At the tip of each arm, a camera drone needs a seat for its motor that also serves as a foot. Datum: where the motor's axis meets the tube's; x outward, z up.

- Tube: 24.95 to 25 mm outside, 22 mm inside, ending at x = -25 mm. A vertical 5.1 mm hole through both walls at x = -62.5 mm fixes its angle.
- Motor: 39 mm across, with four M3 threads in its base on a 19 mm circle, at 45 degrees to the arm. Its shaft end projects up to 4.5 mm below the base, within a 9 mm circle.
- Three motor leads pass into the tube, protected.
- The hub's lowest point is at z = -19.7 mm; the drone must stand on its mounts, and they are levelled on a flat plate.
- Loads: 45 N of thrust upward. The loaded drone, which weighs less than the 270 N that six motors lift, lands on the mounts.
- Mass at the arm's tip matters.
- Yearly need: 600.

Low mass and a closed foot point to a hollow shape, so I print it in PA12 powder. The tube seat is then reamed to 25 mm and the cross hole drilled in the same jig, because printed holes are not true enough to set the motor's angle.

The sleeve holds 47.5 mm of tube. Thrust acts 48.75 mm from the middle of that length and presses with 0.27 MPa at most. A 2 mm slit, 38 mm long, and a screw through an ear close it. An aluminium spacer, 5 mm outside and 30 mm long, pins it to the tube through a 5.1 mm cross hole, so the hold doesn't rest on nylon staying tight. An M3 screw with a lock nut holds the spacer, which keeps the thread off the motor leads.

The cup is 40.8 mm inside, 0.9 mm clear of the motor all round, with a 10 mm recess for the shaft end. An opening in its wall leads the wires into the tube. The seat is drilled past the tube's end, so they cross the tube's cut edge, and bare carbon can chafe them through. I therefore ask the tube's designer to round that edge by 0.5 mm on the inside, and each lead gets heat-shrink sleeving from the cup's wall to 20 mm inside the tube, shrunk on before the lead is threaded in. The belly ends in a flat at z = -24 mm, 4.3 mm below the hub. It is hollow above a 2.5 mm floor, with pillars round the motor screws and two 4 mm holes that let the powder out. If two feet take the whole 270 N, each gets 135 N, three times the thrust and in the same direction; the tube then presses with 0.8 MPa, which PA12 bears easily. The shock of a hard landing is still to be tested.

The part in FreeCAD (millimetres):

```python
"""Motor mount."""

import math
import FreeCAD as App
import Part
from FreeCAD import Vector

MOTOR_R = 325
FACE_R = 130  # from the hub's centre to the outer faces of the clamps that hold the tubes
M3_CLEAR = 3.2
NUT_HEX_H = 2.4
AXIS_Z = 24
CLAMP_L = 49
CLAMP_LIP = 1.5
TUBE_D = 25  # ground, to 0.05 under
TUBE_WALL, TUBE_L, TUBE_END_PLAY = 1.5, 217.5, 0.5
TUBE_ROOT_R = FACE_R - CLAMP_L + CLAMP_LIP
CROSS_HOLE = 5.1
CROSS_SLEEVE_L = 30  # the aluminium spacer in the cross hole
MOUTH_X, SLEEVE_END_X = -72.5, -12
SLEEVE_D, SLEEVE_LEAD = 29, 0.5
SLEEVE_BORE = 25  # reamed after printing; the play comes off the tube
SEAT_RUN_OUT, DRILL_ANGLE = 0.5, 118  # the seat is drilled deeper than it is reamed, and ends in the drill's point
SLEEVE_BACK_W, SLEEVE_BACK_Z, SLEEVE_BLEND, SLEEVE_FLUTE_ANGLES = 14.5, 15.2, 4, (17, 48)
SLEEVE_RIB_R, SLEEVE_RIB_ANGLE, SLEEVE_RIB_FILLET = 15.8, 33, 4
SLEEVE_SLIT, SLEEVE_SLIT_L = 2, 38  # drawn open, as printed; the pinch screw draws it to about 1.8
CUP_D, CUP_BORE, CUP_EDGE, CUP_FLOOR_FILLET = 44.4, 40.8, 0.8, 1.5
CUP_RIM_Z, CUP_FLOOR_Z, CUP_SKIRT_Z = 4.5, -4.5, -13.5
CUP_TIP_X, CUP_TIP_W, CUP_TIP_BEVEL, CUP_TIP_FILLET = 22.5, 14, 3, 4
COLLAR = ((20.6, 15.2), (22, 7), (30, 1.5))  # radius and height
RAMP_X, RAMP_ANGLE, RAMP_BLEND = -6, 29, 20
KEEL_X, KEEL_W = -52, 8
BELLY_SIZE, BELLY_X, BELLY_FILLET = 0.6, -16, 3  # the flat underside that the aircraft lands on, and where its keel ends
BELLY_WALL, HOLLOW_SIZES, HOLLOW_X = 2.5, (0.54, 0.88), (-15, -26)  # the belly's hollow, at its floor and at the skirt
ESCAPE_D, ESCAPE_XS = 4, (0, -15.5)  # powder leaves the hollow by these holes
MOTOR_PCD, MOTOR_RECESS_D, MOTOR_RECESS_DEPTH, MOTOR_RECESS_EDGE = 19, 10, 5, 0.5  # M3 on a 19 mm circle, for a 3214 outrunner
MOTOR_SEAT_T, MOTOR_COUNTERBORE, MOTOR_BOSS_D = 4.5, 6.2, 10.2
LEAD_WAY_D = TUBE_D - 2 * TUBE_WALL  # the leads are sleeved where they cross the tube's end, whose inner edge is to be rounded by 0.5
TUBE_STOP_X = TUBE_ROOT_R + TUBE_L + TUBE_END_PLAY - MOTOR_R
CROSS_X, BOSS_D, BOSS_FOOT_D, BOSS_H, BOSS_Z = -62.5, 9.5, 13, 2.5, 15.6
EAR_X, EAR_Y, EAR_OUT, EAR_Z, EAR_EDGE_Z = -65, 15.5, 19.8, 8, 7.5
EAR_L, EAR_RUN_OUT, EAR_ROOT_Y, EAR_CREST_Z, EAR_FILLET = 10.5, 15, 6, 13.5, 6
SPOT_FACE_D = 7.6
NUT_POCKET_AF, EAR_NUT_Z, CROSS_NUT_Z = 5.7, -5, BOSS_Z - CROSS_SLEEVE_L  # both nuts lie in pockets underneath, the cross nut's in a boss
ORIGIN, X_DIR, Z_DIR = Vector(0, 0, 0), Vector(1, 0, 0), Vector(0, 0, 1)


def turned(x, y, angle):
    """The point x, y, turned about the origin."""
    c, s = math.cos(math.radians(angle)), math.sin(math.radians(angle))
    return x * c - y * s, x * s + y * c


def polygon(points):
    """A face through points in space."""
    return Part.Face(Part.makePolygon(points + [points[0]]))


def rounded_polygon(corners):
    """A face through corners (x, y, radius)."""
    points = [Vector(x, y, 0) for x, y, radius in corners]
    bends = []  # start, middle and end of each corner's arc
    for i, corner in enumerate(points):
        radius = corners[i][2]
        if not radius:
            bends.append((corner, corner, corner))
            continue
        before = (points[i - 1] - corner).normalize()
        after = (points[(i + 1) % len(points)] - corner).normalize()
        half = before.getAngle(after) / 2
        reach = radius / math.tan(half)
        inward = (before + after).normalize()
        bends.append((corner + before * reach, corner + inward * (radius / math.sin(half) - radius), corner + after * reach))
    edges = []
    for i, (start, middle, end) in enumerate(bends):
        if corners[i][2]:
            edges.append(Part.Arc(start, middle, end).toShape())
        edges.append(Part.LineSegment(end, bends[(i + 1) % len(bends)][0]).toShape())
    return Part.Face(Part.Wire(edges))


def upright(face):
    """The face, turned from the XY plane into the XZ plane."""
    return face.rotated(ORIGIN, X_DIR, 90)


def tangent_angle(x, y, radius, side):
    """The angle at which a line from x, y touches the circle about the origin."""
    return math.degrees(math.atan2(y, x) + side * math.acos(radius / math.hypot(x, y)))


def cup_outline(size, keel_x, z):
    """The cup with its flat tip, and the keel that runs back under the sleeve; size 1 is the skirt."""
    r, tip, keel = size * CUP_D / 2, (size * CUP_TIP_X, size * CUP_TIP_W / 2), (keel_x, size * KEEL_W / 2)
    front, back = tangent_angle(*tip, r, 1), tangent_angle(*keel, r, -1)
    # The cup's round side is the rounded corner where the two tangents meet
    apex = turned(r / math.cos(math.radians((back - front) / 2)), 0, (front + back) / 2)
    half = [(*tip, size * CUP_TIP_FILLET), (*apex, r), (*keel, size * CUP_TIP_FILLET)]
    outline = rounded_polygon(half + [(x, -y, radius) for x, y, radius in reversed(half)])
    return outline.translated(Vector(0, 0, z))


def motor_screws():
    """The places of the motor's screws."""
    return [turned(MOTOR_PCD / 2, 0, angle) for angle in (45, 135, 225, 315)]


def cup_body():
    """Its walls rise to the sleeve's back; the rim is cut from them afterwards."""
    r, skirt, belly = CUP_D / 2, cup_outline(1, KEEL_X, CUP_SKIRT_Z), cup_outline(BELLY_SIZE, BELLY_X, -AXIS_Z)
    cup = Part.makeLoft([belly.Wires[0], skirt.Wires[0]], True, True)
    cup = cup.makeFillet(BELLY_FILLET, [e for e in cup.Edges if e.CenterOfMass.z < -AXIS_Z + 0.1])
    cup = cup.fuse(skirt.extrude(Vector(0, 0, SLEEVE_BACK_Z - CUP_SKIRT_Z)))
    # A bevel round the tip, which fades out at the sides
    bevel = polygon([Vector(-CUP_EDGE, -r, CUP_RIM_Z),
                     Vector(-CUP_EDGE, -r - CUP_TIP_BEVEL, CUP_RIM_Z - CUP_TIP_BEVEL),
                     Vector(-CUP_EDGE, -r - CUP_TIP_BEVEL, CUP_RIM_Z)])
    cup = cup.cut(bevel.revolve(Vector(-CUP_EDGE, 0, 0), Z_DIR, 180))
    # The collar that slopes from the rim into the sleeve's flanks
    collar = polygon([Vector(x, 0, z) for x, z in COLLAR + ((-MOUTH_X, COLLAR[-1][1]), (-MOUTH_X, SLEEVE_BACK_Z))])
    return cup.cut(collar.revolve(ORIGIN, Z_DIR, 360))


def tube_way():
    """The tube's seat, and beyond its end a round way for the motor's leads."""
    bore, end = SLEEVE_BORE / 2, TUBE_STOP_X + SEAT_RUN_OUT
    seat = polygon([Vector(MOUTH_X, 0, 0), Vector(end + bore / math.tan(math.radians(DRILL_ANGLE / 2)), 0, 0), Vector(end, bore, 0),
                    Vector(MOUTH_X + SLEEVE_LEAD, bore, 0), Vector(MOUTH_X, bore + SLEEVE_LEAD, 0)])
    lead_way = Part.makeSphere(LEAD_WAY_D / 2, Vector(TUBE_STOP_X, 0, 0), X_DIR)
    return seat.revolve(ORIGIN, X_DIR, 360).fuse(lead_way)


def motor_room():
    """The cup's inside, and the recess for the motor's shaft end."""
    r, recess = CUP_BORE / 2, MOTOR_RECESS_D / 2
    profile = rounded_polygon([(0, -MOTOR_RECESS_DEPTH, 0), (recess, -MOTOR_RECESS_DEPTH, 0), (recess, 0, MOTOR_RECESS_EDGE),
                               (r, 0, CUP_FLOOR_FILLET), (r, CUP_D, 0), (0, CUP_D, 0)])
    return upright(profile).translated(Vector(0, 0, CUP_FLOOR_Z)).revolve(ORIGIN, Z_DIR, 360)


def belly_hollow():
    """The room inside the closed belly; the bosses of the motor's screws stand in it as pillars."""
    top = CUP_FLOOR_Z - BELLY_WALL
    floor, skirt = (cup_outline(size, x, z) for z, size, x in zip((BELLY_WALL - AXIS_Z, CUP_SKIRT_Z), HOLLOW_SIZES, HOLLOW_X))
    hollow = Part.makeLoft([floor.Wires[0], skirt.Wires[0]], True, True)
    hollow = hollow.fuse(skirt.extrude(Vector(0, 0, top - CUP_SKIRT_Z)))
    for x, y in motor_screws():
        hollow = hollow.cut(Part.makeCylinder(MOTOR_BOSS_D / 2, AXIS_Z, Vector(x, y, -AXIS_Z)))
    hollow = hollow.cut(Part.makeCylinder(MOTOR_RECESS_D / 2 + BELLY_WALL, MOTOR_RECESS_DEPTH, Vector(0, 0, top - MOTOR_RECESS_DEPTH)))
    hollow = hollow.cut(Part.makeSphere(SLEEVE_BORE / 2 + BELLY_WALL, Vector(TUBE_STOP_X, 0, 0)))
    for x in ESCAPE_XS:
        hollow = hollow.fuse(Part.makeCylinder(ESCAPE_D / 2, AXIS_Z, Vector(x, 0, CUP_SKIRT_Z - BELLY_WALL - AXIS_Z)))
    return hollow


def sleeve_section():
    """A flat back and underside, and three ribs with shallow flutes along each flank."""
    flutes = [(*turned(SLEEVE_D / 2, 0, angle), SLEEVE_BLEND) for angle in SLEEVE_FLUTE_ANGLES]
    rib = (*turned(SLEEVE_RIB_R, 0, SLEEVE_RIB_ANGLE), SLEEVE_RIB_FILLET)
    quarter = [flutes[0], rib, flutes[1], (SLEEVE_BACK_W / 2, SLEEVE_BACK_Z, SLEEVE_BLEND)]
    half = [(SLEEVE_RIB_R, 0, SLEEVE_RIB_FILLET)] + quarter + [(-x, y, r) for x, y, r in reversed(quarter)]
    section = rounded_polygon(half + [(-x, -y, r) for x, y, r in half])
    # Turned from the XY plane into the YZ plane
    return section.rotated(ORIGIN, Vector(1, 1, 1), 120).translated(Vector(MOUTH_X, 0, 0))


def ear_body():
    """The ear of the pinch screw, which slopes out of the sleeve's back."""
    section = polygon([Vector(MOUTH_X, EAR_ROOT_Y, -EAR_CREST_Z), Vector(MOUTH_X, EAR_OUT, -EAR_EDGE_Z),
                       Vector(MOUTH_X, EAR_OUT, EAR_EDGE_Z), Vector(MOUTH_X, EAR_ROOT_Y, EAR_CREST_Z)])
    plan = rounded_polygon([(MOUTH_X - EAR_L, 0, 0), (MOUTH_X + EAR_L + EAR_RUN_OUT, 0, 0), (MOUTH_X + EAR_L + EAR_RUN_OUT, EAR_ROOT_Y, 0),
                            (MOUTH_X + EAR_L, EAR_OUT, EAR_FILLET), (MOUTH_X - EAR_L, EAR_OUT, 0)])
    plan = plan.translated(Vector(0, 0, -EAR_CREST_Z))
    return section.extrude(Vector(EAR_L + EAR_RUN_OUT, 0, 0)).common(plan.extrude(Vector(0, 0, 2 * EAR_CREST_Z)))


ramp_top = (RAMP_X - CUP_D * math.cos(math.radians(RAMP_ANGLE)), CUP_RIM_Z + CUP_D * math.sin(math.radians(RAMP_ANGLE)))
mount = cup_body()
mount = mount.fuse(sleeve_section().extrude(Vector(SLEEVE_END_X - MOUTH_X, 0, 0)))
mount = mount.fuse(ear_body())
for z, up in ((BOSS_Z, 1), (CROSS_NUT_Z - NUT_HEX_H, -1)):
    mount = mount.fuse(Part.makeCone(BOSS_FOOT_D / 2, BOSS_D / 2, BOSS_H, Vector(CROSS_X, 0, z - up * BOSS_H), Vector(0, 0, up)))
mount = mount.removeSplitter()
# The rim falls from the sleeve's back toward the tip
ramp = upright(rounded_polygon([(CUP_D, CUP_RIM_Z, 0), (CUP_D, ramp_top[1], 0), (*ramp_top, 0), (RAMP_X, CUP_RIM_Z, RAMP_BLEND)]))
mount = mount.cut(ramp.translated(Vector(0, -CUP_D, 0)).extrude(Vector(0, 2 * CUP_D, 0)))
# Motor seat
mount = mount.cut(motor_room())
mount = mount.cut(belly_hollow())
for x, y in motor_screws():
    mount = mount.cut(Part.makeCylinder(MOTOR_COUNTERBORE / 2, 2 * AXIS_Z + CUP_FLOOR_Z - MOTOR_SEAT_T, Vector(x, y, -2 * AXIS_Z)))
    mount = mount.cut(Part.makeCylinder(M3_CLEAR / 2, AXIS_Z, Vector(x, y, -AXIS_Z)))
# Tube seat, the way for the motor's leads, and the slit
mount = mount.cut(tube_way())
mount = mount.cut(Part.makeBox(SLEEVE_SLIT_L, EAR_OUT, SLEEVE_SLIT, Vector(MOUTH_X, 0, -SLEEVE_SLIT / 2)))
# Screw holes, washer seat and nut pockets
for (x, y), d in (((CROSS_X, 0), CROSS_HOLE), ((EAR_X, EAR_Y), M3_CLEAR)):
    mount = mount.cut(Part.makeCylinder(d / 2, 2 * AXIS_Z, Vector(x, y, -AXIS_Z)))
mount = mount.cut(Part.makeCylinder(SPOT_FACE_D / 2, EAR_Z, Vector(EAR_X, EAR_Y, EAR_Z)))
nut_r = NUT_POCKET_AF / 2 / math.cos(math.radians(30))
for place in (Vector(CROSS_X, 0, CROSS_NUT_Z), Vector(EAR_X, EAR_Y, EAR_NUT_Z)):
    pocket = polygon([place + Vector(*turned(nut_r, 0, angle), 0) for angle in range(0, 360, 60)])
    mount = mount.cut(pocket.extrude(Vector(0, 0, -EAR_Z)))

result = mount.removeSplitter()
Part.show(result)
```
